In a spring-loaded case latch, this piece carries the pull from two compression springs up to a cross pin, which lies in a keeper on the lid. Datum: the axis of the 3 mm link pin at the latch's lower end.

- Cross pin: a 3 × 18 mm steel dowel, 32.5 mm above the datum when shut. It must not work out.
- The keeper's tongue, 13.5 mm wide, takes the middle of the dowel.
- Housing round the hook: 19 × 8.4 mm inside. The hook slides in it, 1 mm down and 1.1 mm up from the shut position.
- Springs: 6.4 mm outside diameter, side by side at 6.6 mm centres, 15.3 mm long when shut. They push down from a seat 19.8 mm above the datum; the seat is 13.8 mm wide.
- Peak pull: 120 N.
- 6,000 a year, for outdoor use.

The springs push down and the keeper holds up, so the natural shape is a U: its foot takes the springs, and its arms pass the seat and carry the dowel.

It is folded from 2 mm DC01 steel, blanked in a die. At 18.4 × 7.1 mm it slides in the housing with 0.3 mm a side across and 0.65 mm front and back. The arms stand 14.4 mm apart, which clears the springs, the seat and the keeper's tongue.

The foot's underside lies 1 mm above the link pin when shut, which gives the downward travel. Its top is 4.5 mm above the datum, where the springs have their 15.3 mm.

The dowel's holes are drilled and reamed in line after folding, to 2.96 mm, so the dowel is a press fit. They stay free of paint. With 60 N from each spring, the foot sees 60 × 4.9 ÷ 4.73 = 62 MPa at most.

CAD program (CadQuery, mm):

```python
"""Draw hook. y points up, and y = 0 lies 8 mm above the link pin's axis."""

import cadquery as cq

PIN_D = 3
LINK_PIN_Y = -8
HOOK_PIN_Y = 24.5
HOOK_T, HOOK_W, HOOK_H, HOOK_FIT = 2, 18.4, 7.1, 2.96
HOOK_LIFT = 1
HOOK_END = LINK_PIN_Y + PIN_D / 2 + HOOK_LIFT

top = HOOK_PIN_Y + HOOK_H / 2

inside = (
    cq.Workplane("XY", origin=(0, HOOK_END + HOOK_T, 0))
    .box(HOOK_W - 2 * HOOK_T, top - HOOK_END - HOOK_T, HOOK_H, centered=(True, False, True))
    .edges("|Z and <Y")
    .fillet(HOOK_T / 2)
)
pin_hole = (
    cq.Workplane("YZ", origin=(0, HOOK_PIN_Y, 0))
    .circle(HOOK_FIT / 2)
    .extrude(HOOK_W, both=True)
)
hook = (
    cq.Workplane("XY", origin=(0, HOOK_END, 0))
    .box(HOOK_W, top - HOOK_END, HOOK_H, centered=(True, False, True))
    .edges("|Z and <Y")
    .fillet(HOOK_T / 2 + HOOK_T)
    .cut(inside)
    .edges("|X and >Y")
    .fillet(HOOK_H / 2 - 0.01)
    .cut(pin_hole)
)

result = hook
```
